A circuit breaker is tested by pressing a live steel armature through its cover with a fingertip. This part carries the push. Heights are measured down from the cover's front face.

- Well in the cover: 7.5 mm wide at the mouth, 7.3 mm at its floor, 10.5 mm deep.
- The floor is 1.8 mm thick, with a 4.25 mm hole.
- A return spring, 6 mm outside and 5 mm inside, stands on the floor. At rest it must be 7.5 mm long.
- Armature face: 15.8 mm down at rest, 17.1 mm when fully pressed. The part must not touch it at rest.
- Stand at most 2 mm proud.
- Goes in from the front and cannot come out in use.
- Insulates, and does not feed a flame.
- 100,000 a year.

The button has to insulate and come in large numbers, so it is injection moulded in flame-retardant polycarbonate. It is a stepped round pin, 16.8 mm long.

- The head is 7 mm across and runs freely in the well. It stands 1.5 mm proud, with a 1 mm radius for the finger. Its underside lies 3 mm down, which leaves the spring its 7.5 mm.
- The stem is 4 mm, for the 4.25 mm hole and the 5 mm bore of the spring. It ends 15.3 mm down, about 0.5 mm short of the resting armature. A stroke of 1.8 mm takes it to 17.1 mm.
- A groove 0.65 mm wide, with a 3.2 mm root, takes a bought E-clip under the cover's floor. The clip holds the button against its spring.

The groove would be an undercut if the button were moulded upright. It is moulded lying down, with the parting through its axis.

CAD program (FreeCAD, mm):

```python
"""Test button. Along y, with its head toward +y; the cover's front face is at y = 76."""

import FreeCAD as App
import Part
from FreeCAD import Vector
from math import sqrt

ROOF = 76
WALL = 1.8
BUTTON_FLOOR = 65.5
BUTTON_HEAD = 73
POT_Z = (10, 55.8)
CAP_T = 1.5
MAGNET_T = 1.5
ARMATURE_Z = POT_Z[1] + CAP_T + 0.2
BUTTON_TRAVEL = 1.8
BUTTON_FOOT = ARMATURE_Z + MAGNET_T + BUTTON_TRAVEL - 0.1

groove, top = BUTTON_FLOOR - WALL, ROOF + 1.5
outline = Part.makePolygon([
    Vector(2.5, top, 0),
    Vector(0, top, 0),
    Vector(0, BUTTON_FOOT, 0),
    Vector(2, BUTTON_FOOT, 0),
    Vector(2, groove - 0.65, 0),  # groove for DIN 6799 3.2
    Vector(1.6, groove - 0.65, 0),
    Vector(1.6, groove, 0),
    Vector(2, groove, 0),
    Vector(2, BUTTON_HEAD, 0),
    Vector(3.5, BUTTON_HEAD, 0),
    Vector(3.5, top - 1, 0),
])
rounding = Part.Arc(
    Vector(3.5, top - 1, 0),
    Vector(2.5 + sqrt(0.5), top - 1 + sqrt(0.5), 0),
    Vector(2.5, top, 0),
).toShape()
half = Part.Face(Part.Wire(outline.Edges + [rounding]))
button = half.revolve(Vector(0, 0, 0), Vector(0, 1, 0), 360)

result = button
Part.show(result)
```
